Over the base joint's drive on a robot arm, a removable lid keeps out dust and splashes and takes knocks. Its seat, z = 0, is the top of an 81 mm round column with a 3 mm wall, which thickens to 4.7 mm toward −y: there its inside is a 75 mm circle centred on y = 1.7. Toward −y the column grows into a neck: there the seat sweeps up on a 12 mm radius to a nearly upright edge at y = −39.5, about 35 mm high, and the outside should run on smoothly. Inside the wall are flats at x = ±38, with pockets 1.2 mm deep whose upper edges lie at z = −12.2. The drive inside is 69.7 mm across, and its screw heads reach z = −1.5. A circuit board 54 mm across reaches z = 3.6, and a harness leaves through the neck up to z = 22.5. Rental staff take the lid off on site; 1,500 are made a year.

A lid that gets scuffed and swapped should be cheap and need no screws. It is moulded in ABS with 2.2 mm walls. It stands 31.5 mm over the seat at the column, which leaves about 29 mm inside for the harness, and its top edge is rounded to 14 mm.

Two catches reach 15 mm down to the pockets. Each is 1.8 mm thick and bends 0.8 mm over 12.4 mm: 1.5 × 1.8 × 0.8 / 12.4² = 1.4% strain, which ABS bears. Their barbs have 75° backs, so the seal's push can't work them loose; a lever in the rim's notch does.

Five short lugs with 0.15 mm play take sideways knocks, so the catches don't. Behind a 0.9 mm lip runs a rebate for a sponge cord. It narrows over the barbs, where the mould couldn't free it. Two slides form the catches.

The part in CadQuery (millimetres):

```python
"""Shoulder cap. z is counted from the bench, so the seat lies on z = 160.5."""

import math
import cadquery as cq

J1_Z = 94  # joint gap above the bench
WALL, COVER_WALL = 3, 2.2
DRAFT = 1  # degrees
LARGE_BARREL = 81
CATCH_WIDTH, CATCH_T, CATCH_PLAY, CATCH_LENGTH = 10, 1.8, 0.3, 15
CATCH_BARB, CATCH_NOSE, CATCH_RAMP = 0.8, 2.6, 75  # the seal can't cam so steep a ramp back; a lever in the cover's notch does
LUG_WIDTH, LUG_LENGTH, LUG_PLAY = 6, 3, 0.15  # take a push across a cover, so that its catches don't
NOTCH_WIDTH = 6  # for a lever
SEAL_LIP = 0.9
SEAL_WIDTH = 1.4
SEAL_ROOM = 1
SHOULDER_TOP, SHOULDER_EDGE, CAP_SEAM, CAP_END, CAP_LEAN = 192, 14, 160.5, -39.5, 1
CAP_CORNER = 12  # the cap's seat sweeps up into the neck
NECK_ROOT = 1.7
CATCH_FLAT = 38
NECK_DRAFT = 1.2
NECK = [(-84, 122.4, 202.6, -3.2, 14, 6), (-68, 123, 201.5, -4.5, 14, 5), (-52, 124, 198, -11, 15, 4.2),
        (-36, 124, 194.5, -22, 20, 3.8), (-20, 124, 192.6, -32, 30, 3.6), (-4, 124, 191, -36, 36, 3.6)]


def tan(degrees):
    return math.tan(math.radians(degrees))


def chord(r, width):
    """How far from a barrel's axis the corners of a catch or lug meet its wall."""
    return math.sqrt(r ** 2 - (width / 2) ** 2)


def tab(width, length, height, play, front):
    """Hangs from a cover. The origin lies on the seam, on the inside of the wall that it meets; x points into that wall, z into the cover."""
    back = -play - CATCH_T
    side = [(back + 0.15, -length), *front, (-play, 0), (WALL - 1, 0), (WALL - 1, height), (back - height * tan(DRAFT), height), (back, 0)]
    tip, root = (width / 2 + z * tan(DRAFT) for z in (-length, height))
    face = cq.Workplane("YZ").polyline([(-tip, -length), (tip, -length), (root, height), (-root, height)]).close().extrude(WALL, both=True)
    return cq.Workplane("XZ").polyline(side).close().extrude(width, both=True).intersect(face)


def ramp_z(x):
    """Of a barb's back."""
    return CATCH_NOSE - CATCH_LENGTH + (CATCH_BARB - x) / tan(CATCH_RAMP)


def catch(height):
    crest = ramp_z(CATCH_BARB)
    barb = [(-CATCH_PLAY - 0.2, -CATCH_LENGTH), (CATCH_BARB, crest - 0.4), (CATCH_BARB, crest), (-CATCH_PLAY, ramp_z(-CATCH_PLAY))]
    return tab(CATCH_WIDTH, CATCH_LENGTH, height, CATCH_PLAY, barb)


def lug(height):
    return tab(LUG_WIDTH, LUG_LENGTH, height, LUG_PLAY, [(-LUG_PLAY - 0.3, -LUG_LENGTH)])


def notch(at, depth=SEAL_LIP + 0.4):
    """For a lever. at lies on a cover's edge, and its x points outward."""
    return cq.Workplane().box(2 * depth, NOTCH_WIDTH, 2 * SEAL_ROOM).val().moved(at)


def rebate(body, over_seam, height=SEAL_ROOM + 0.1):
    """Behind the lip of a cover's edge. body(wall) is the cover less a wall, over_seam(lift) the space from so high over its seat."""
    return (
        body(SEAL_LIP)
        .intersect(over_seam(SEAL_ROOM - height))
        .cut(over_seam(SEAL_ROOM))
        .cut(body(SEAL_LIP + SEAL_WIDTH))
    )


SHOULDER_LUGS = [cq.Location((0, y, 0), (0, 0, 1), a) * cq.Location((chord(LARGE_BARREL / 2 - WALL, LUG_WIDTH), 0, CAP_SEAM))
                 for y, angles in ((0, (22, 90, 158)), (NECK_ROOT, (-25, 205))) for a in angles]
SHOULDER_NOTCH = cq.Location((0, 0, 0), (0, 0, 1), 214) * cq.Location((LARGE_BARREL / 2, 0, CAP_SEAM))
SHOULDER_CATCHES = [cq.Location((0, 0, 0), (0, 0, 1), a) * cq.Location((CATCH_FLAT, 0, CAP_SEAM)) for a in (0, 180)]


def neck_section(y, z0, z1, x0, x1, n):
    """Two half superellipses across y, widest on x = 0; n is 2 for an ellipse and 6 for nearly square."""
    edges, turns = [], [k * math.pi / 400 for k in range(401)]
    for side in (x1, x0):
        ups = [(z1 - z0) / 2 * math.copysign(abs(math.cos(t)) ** (2 / n), math.cos(t)) for t in turns]
        fine = [cq.Vector((side - math.copysign(tan(NECK_DRAFT), side) * up) * abs(math.sin(t)) ** (2 / n) * (0 < k < 400), y, (z0 + z1) / 2 + up)
                for k, (t, up) in enumerate(zip(turns, ups))]
        run = [0]
        for a, b in zip(fine, fine[1:]):
            run.append(run[-1] + (b - a).Length)
        points = [fine[0]]
        for k in range(1, 12):
            s = run[-1] * k / 12
            i = sum(length <= s for length in run) - 1
            points.append(fine[i] + (fine[i + 1] - fine[i]) * ((s - run[i]) / (run[i + 1] - run[i])))
        points.append(fine[-1])
        ways = [cq.Vector(way * side, 0, -0.03 * abs(side)).normalized() * (run[-1] / 12) for way in (1, -1)]
        edges.append(cq.Edge.makeSpline(points, tangents=ways, parameters=list(range(13)), scale=False))
    return cq.Wire.assembleEdges(edges)


def shoulder_head(wall=0.0):
    """The column with its round top, and the neck that flows from it to the shoulder barrel."""
    r = LARGE_BARREL / 2 - wall
    rows = [(y, z0 + wall, z1 - wall, min(x0 + wall, -2), x1 - wall, n) for y, z0, z1, x0, x1, n in NECK[bool(wall):]]
    edge = (r - (SHOULDER_TOP - CAP_SEAM) * tan(DRAFT), SHOULDER_TOP - wall)
    profile = (
        cq.Sketch()
        .polygon([(0, J1_Z - 2), (r, J1_Z - 2), (r, CAP_SEAM), edge, (0, SHOULDER_TOP - wall), (0, J1_Z - 2)])
        .vertices(cq.NearestToPointSelector((*edge, 0)))
        .fillet(SHOULDER_EDGE - wall)
    )
    neck = cq.Solid.makeLoft([neck_section(*row) for row in rows])
    return cq.Workplane("XZ").placeSketch(profile).revolve(360, (0, 0, 0), (0, 1, 0)).union(cq.Workplane(obj=neck))


def cap_space(lift=0.0, play=0.0):
    """What the cap takes off the column and the neck, seen from the side."""
    size, y, z = LARGE_BARREL, CAP_END + lift + play, CAP_SEAM + lift
    side = (
        cq.Sketch()
        .polygon([(y, z), (size, z), (size, z + size), (y - size * tan(CAP_LEAN), z + size), (y, z)])
        .vertices(cq.NearestToPointSelector((y, z, 0)))
        .fillet(CAP_CORNER - lift)
    )
    return cq.Workplane("YZ").placeSketch(side).extrude(size, both=True)


def within_barbs():
    return shoulder_head(LARGE_BARREL / 2 - CATCH_FLAT - CATCH_BARB - 0.1)


def shoulder_rebate(height):
    """It narrows over the two barbs, which the mould couldn't free under it. The cord is pressed aside there."""
    over_barb = cq.Workplane().box(2 * CATCH_BARB + 0.1, CATCH_WIDTH - 0.2, 3 * SEAL_ROOM).val()
    strip, inside = rebate(shoulder_head, cap_space, height), within_barbs()
    for at in SHOULDER_CATCHES:
        strip = strip.cut(inside.intersect(over_barb.moved(at)))
    return strip


inside = within_barbs()
cap = shoulder_head().cut(shoulder_head(COVER_WALL)).intersect(cap_space(play=0.2))
for piece in [lug(26).val().moved(at) for at in SHOULDER_LUGS] + [catch(26).val().moved(at) for at in SHOULDER_CATCHES]:
    cap = cap.union(inside.intersect(piece))
cap = cap.cut(shoulder_rebate(SEAL_ROOM + 0.1)).cut(notch(SHOULDER_NOTCH))

result = cap
```
